- Rear wall of a mains pump controller; holds connectors indoors against hand forces. No press dies; 1,000 a year.
- x/z in mm from the 199 mm case's lower left, rear view. Screws M3 unless given.
- Breaker 29.6/82.7: body 38×49, screws 19×42, Ø14.5 bosses 19 apart at z 88.3. Guard screws 7/77.7, 7/87.7.
- C14 inlet 31/40.3: rim 30×22, posts 40 apart. Fuse holders 74.2/43.8, 98.7/43.8: Ø12.5, 0.7 flat.
- 20-way block 120/17.8: 102.4×18.4, fitted first; screws 64.2/12.6, 175.8/23. Six-way block 91.5/67.4: tails 62×6, posts 77 apart. Pump socket 152.8/43.9: 58×14, M2.5 screws 67 apart. M4 earth stud 187.5/24.8, 0.7 flat.
- Plates over: option switches 32/13.8, 23×8, screws 43 apart at 30.3/11.8; D-sub 166.7/67.5, 39×11, screws 47 apart; window 119.2/90.5, 120×18, screws 135×12 at 119.2/92.5.
- Chassis walls, inside x 3.1, 195.9: screws 14 deep, z 26, 42; thread 189.2/12. Cover hems: x 2.4–196.6 free above z 8.3; top 107.6.

Standard turret punches can cut all these openings without a die of our own, so the panel is 1.5 mm DC01 steel, punched, bent and powder coated.

- **Threads:** plain sheet gives M3 only 1.5 / 0.5 = 3 turns. Drawn collars 1.3 mm high raise that to 2.8 / 0.5 = 5.6. The socket's M2.5 threads have 1 mm collars.
- **D-holes:** their flats stop the fuse holders and earth stud turning while nuts are tightened.
- **Block opening:** it has 1 mm of play at each end and 1.2 mm above and below, because the panel slides over the 20-way block.
- **Outline:** the bottom 8 mm is the full 199 mm wide. Above that it narrows to 192.2 mm to clear the cover's hems and put its side flanges between the chassis walls.
- **Flanges:** three flanges reach 22 mm inwards and stiffen the sheet. The side pair takes the chassis screws. The top one starts at x 62, because the breaker reaches the panel's top edge and extends to x 48.6.

The model, in CadQuery:

```python
"""Rear panel, drawn flat: the brief's z is y here, and z points out of the case from the outer face at z = 0."""

import math

import cadquery as cq

WIDTH = 199
COVER_T = 0.8
CHASSIS_T = 2
PANEL_T, PANEL_TOP, PANEL_FOOT = 1.5, 107.2, 8
CASE_PLAY = 0.3
WALL = COVER_T + CASE_PLAY
INSET = WALL + CHASSIS_T + CASE_PLAY
SIDE_FLANGES, TOP_FLANGE, FLANGE_L, RELIEF = [(19, 71), (10, 58)], (62, 178), 22, 2
FLANGE_SCREW_Y, FLANGE_SCREW_Z = 14, (26, 42)
M3_CLEAR = 3.4
M4_CLEAR = 4.3
COLLAR_H = {2.5: 1, 3: 1.3}
BREAKER, POLE, BREAKER_PITCH = (29.6, 82.7), 19, 42
BOSS_UP = 5.6
BOSS_D = 14.5
GUARD_SCREWS = [(7, 77.7), (7, 87.7)]
INLET, INLET_RIM, INLET_PITCH = (31, 40.3), (30, 22), 40
FUSES = [(74.2, 43.8), (98.7, 43.8)]
HOLDER_D = 12.5
TB1 = (120, 17.8)
TB1_W = 102.4
TB1_H = 18.4
TB1_FIXINGS = [(side * 55.8, side * 5.2) for side in (-1, 1)]
HOLDER_PLAY = 0.3
D_FLAT = 0.7
TB2 = (91.5, 67.4)
TB2_PITCH = 11
SOCKET = (152.8, 43.9)
SOCKET_PITCH = 67
EARTH_POST = (187.5, 24.8)
BLANK = (119.2, 92.5)
BLANK_PITCH = (135, 12)
PORT, PORT_PITCH = (166.7, 67.5), 47  # a spare D-sub 25 cut-out lies behind its cover
SWITCH_COVER, SWITCH_COVER_PITCH, OPTION_SWITCH = (30.3, 11.8), 43, (32, 13.8)
EAR_SCREW = (189.2, 12)


def grid(dx, dy, nx=2, ny=2, at=(0, 0)):
    return [(at[0] + dx * (i - (nx - 1) / 2), at[1] + dy * (j - (ny - 1) / 2)) for i in range(nx) for j in range(ny)]


def row(pitch, count=2, at=(0, 0)):
    return grid(pitch, 0, count, 1, at)


def shifted(places, by):
    return [(x + by[0], y + by[1]) for x, y in places]


BREAKER_SCREWS = grid(POLE, BREAKER_PITCH, at=BREAKER)
INLET_POSTS = row(INLET_PITCH, at=INLET)
TB2_POSTS = row(7 * TB2_PITCH, at=TB2)
SOCKET_SCREWS = row(SOCKET_PITCH, at=SOCKET)
BLANK_SCREWS = grid(*BLANK_PITCH, at=BLANK)
PLATE_SCREWS = GUARD_SCREWS + row(PORT_PITCH, at=PORT) + row(SWITCH_COVER_PITCH, at=SWITCH_COVER)
PANEL_SCREWS = [*shifted(TB1_FIXINGS, TB1), EAR_SCREW]


def d_hole(body, at, d):
    """The flat keeps a fuse holder or the earth post from turning in the panel"""
    x, y = at
    flat = d / 2 - D_FLAT
    half = math.sqrt((d / 2) ** 2 - flat**2)
    return (
        body.moveTo(x + flat, y - half)
        .threePointArc((x - d / 2, y), (x + flat, y + half))
        .close()
        .cutBlind(-PANEL_T)
    )


def end_panel():
    """The flanged blank, before its openings."""
    t, root = PANEL_T, 2.5 * PANEL_T
    (left0, left1), (right0, right1) = SIDE_FLANGES
    foot = cq.Workplane("XY").box(WIDTH, PANEL_FOOT, t, centered=False)
    plate = cq.Workplane("XY").box(WIDTH - 2 * INSET, PANEL_TOP, t, centered=False)
    panel = foot.union(plate.translate((INSET, 0, 0))).translate((0, 0, -t))
    for edge, length in (
        (cq.Plane((INSET, left1, 0), (1, 0, 0), (0, -1, 0)), left1 - left0),
        (cq.Plane((WIDTH - INSET, right0, 0), (-1, 0, 0), (0, 1, 0)), right1 - right0),
        (cq.Plane((TOP_FLANGE[1], PANEL_TOP, 0), (0, -1, 0), (-1, 0, 0)), TOP_FLANGE[1] - TOP_FLANGE[0]),
    ):
        relief = cq.Workplane(edge).workplane(offset=length / 2).box(2 * root, 2 * t, length + 2 * RELIEF)
        # bent square to the inner radius t
        flange = (
            cq.Workplane(edge)
            .moveTo(root, 0)
            .lineTo(2 * t, 0)
            .tangentArcPoint((-2 * t, -2 * t))
            .lineTo(0, -FLANGE_L)
            .lineTo(t, -FLANGE_L)
            .lineTo(t, -2 * t)
            .tangentArcPoint((t, t))
            .lineTo(root, -t)
            .close()
            .extrude(length)
        )
        panel = panel.cut(relief).union(flange)
    return panel


windows = [(TB1, TB1_W + 2, TB1_H + 2.4), (OPTION_SWITCH, 23, 8)]
windows += [(SOCKET, 59, 15), (TB2, 64, 7), (PORT, 39, 11), ((BLANK[0], BLANK[1] - 2), 120, 18)]
holes = [(BREAKER_SCREWS + INLET_POSTS + PANEL_SCREWS, M3_CLEAR), (row(POLE, at=(BREAKER[0], BREAKER[1] + BOSS_UP)), BOSS_D + 0.5)]
d_holes = [(FUSES, HOLDER_D + HOLDER_PLAY), ([EARTH_POST], M4_CLEAR)]

panel = end_panel()
for at, w, h in windows:
    panel = panel.moveTo(*at).rect(w, h).cutBlind(-PANEL_T)
for places, d in holes:
    panel = panel.pushPoints(places).circle(d / 2).cutBlind(-PANEL_T)
for places, d in d_holes:
    for at in places:
        panel = d_hole(panel, at, d)
inlet = (
    cq.Workplane("XY", origin=(*INLET, 0))
    .rect(INLET_RIM[0] + 0.6, INLET_RIM[1] + 0.6)
    .extrude(-PANEL_T)
    .edges("|Z")
    .fillet(4.3)
)
panel = panel.cut(inlet)

for d, places in ((2.5, SOCKET_SCREWS), (3, PLATE_SCREWS + BLANK_SCREWS + TB2_POSTS)):
    collars = (
        cq.Workplane("XY", origin=(0, 0, -PANEL_T))
        .pushPoints(places)
        .circle((d + PANEL_T) / 2)
        .extrude(-COLLAR_H[d])
    )
    panel = panel.union(collars).pushPoints(places).circle(d / 2).cutBlind(-2 * PANEL_T)

# Screw places on the inside of the side flanges
for x, way in ((INSET + PANEL_T, 1), (WIDTH - INSET - PANEL_T, -1)):
    seats = cq.Workplane("YZ", origin=(x, 0, 0)).pushPoints([(z, -FLANGE_SCREW_Y) for z in FLANGE_SCREW_Z])
    collars = seats.circle((3 + PANEL_T) / 2).extrude(way * COLLAR_H[3])
    bores = seats.circle(3 / 2).extrude(PANEL_T, both=True)
    panel = panel.union(collars).cut(bores)

result = panel
```
